The fixed end of an energy chain has to hang beside a gantry's cross arm. Design its bracket; we build twelve a year.

Take the arm's left flank as zero for distances to the side, its front end for distances back, and its mid-height for levels. The flank has two M8 threads, 100 mm back, at levels −35 and −95. The chain's end piece is 110 mm wide and lies on an upright face that looks backward, 43 mm behind the arm's front. Its two M8 screws sit 110 and 170 mm out from the flank, at level −85, and need nuts on the front side.

Chain and lines pull with up to 100 N, mostly downward. Keep within levels −140 and 0.

Two upright faces at right angles call for one folded angle, so this is 5 mm S235 sheet, laser-cut with a single bend.

One leg lies on the arm's flank and takes the two M8. The other stands out 210 mm, enough to back the whole width of the chain's end piece, which spans 85 to 195 mm. Both legs are 120 mm high, from level −125 to −5.

The chain pulls down in the plane of the outer leg, where the sheet is stiffest. At a lever of 140 mm, 100 N gives 14 N m. The section modulus is 5 × 120² / 6 = 12,000 mm³, so the stress there is about 1 MPa. The flank leg works harder, as the same 14 N m twists it between the bend and its screws. Its modulus in torsion is 120 × 5² / 3 = 1,000 mm³, which makes about 14 MPa of shear, still far below the 235 / √3 = 136 MPa at which the steel yields in shear. The thickness is there for handling and vibration. All four holes are 9 mm clearance holes; the chain's nuts are reached from the front.

CAD program (CadQuery, mm):

```python
"""Z chain holder. The origin is the middle of the arm's front end: the left flank lies at x = -125, y runs back and z up."""

import cadquery as cq

SIDES = (-1, 1)
CLEAR = {5: 5.5, 6: 6.6, 8: 9, 10: 11, 12: 13.5, 16: 17.5, 20: 22, 24: 26}
ARM = (250, 3050, 300)
Z_HOLDER, Z_HOLDER_Y, Z_HOLDER_SCREWS, Z_ANCHOR_Z = (-125, -5), (38, 130), [(100, -35), (100, -95)], -65  # for the Z chain's fixed end
Z_BRACKET_T = 5
Z_BRACKET_X = -335
CHAIN_TAB = 40
CHAIN_SCREW_Y = 30
Z_CHAIN_X = -265


def anchor_screws():
    """The chain's screws in (x, z)."""
    return [(Z_CHAIN_X + s * CHAIN_SCREW_Y, Z_ANCHOR_Z - CHAIN_TAB / 2) for s in SIDES]


def make_z_chain_holder():
    x, y = -ARM[0] / 2, Z_HOLDER_Y[0]
    inner_x, inner_y = x - Z_BRACKET_T, y + Z_BRACKET_T
    middle_z = sum(Z_HOLDER) / 2

    # Sheet bent to an L, with the thickness as its inner radius
    holder = (
        cq.Workplane("XY", origin=(0, 0, Z_HOLDER[0]))
        .polyline([
            (x, Z_HOLDER_Y[1]),
            (x, y),
            (Z_BRACKET_X, y),
            (Z_BRACKET_X, inner_y),
            (inner_x, inner_y),
            (inner_x, Z_HOLDER_Y[1]),
        ])
        .close()
        .extrude(Z_HOLDER[1] - Z_HOLDER[0])
        .edges(cq.selectors.NearestToPointSelector((x, y, middle_z)))
        .fillet(2 * Z_BRACKET_T)
        .edges(cq.selectors.NearestToPointSelector((inner_x, inner_y, middle_z)))
        .fillet(Z_BRACKET_T)
    )

    arm_holes = (
        cq.Workplane("YZ", origin=(x, 0, 0))
        .pushPoints(Z_HOLDER_SCREWS)
        .circle(CLEAR[8] / 2)
        .extrude(-Z_BRACKET_T)
    )
    chain_holes = (
        cq.Workplane("XZ", origin=(0, y, 0))
        .pushPoints(anchor_screws())
        .circle(CLEAR[8] / 2)
        .extrude(-Z_BRACKET_T)
    )
    return holder.cut(arm_holes).cut(chain_holes)


result = make_z_chain_holder()
```
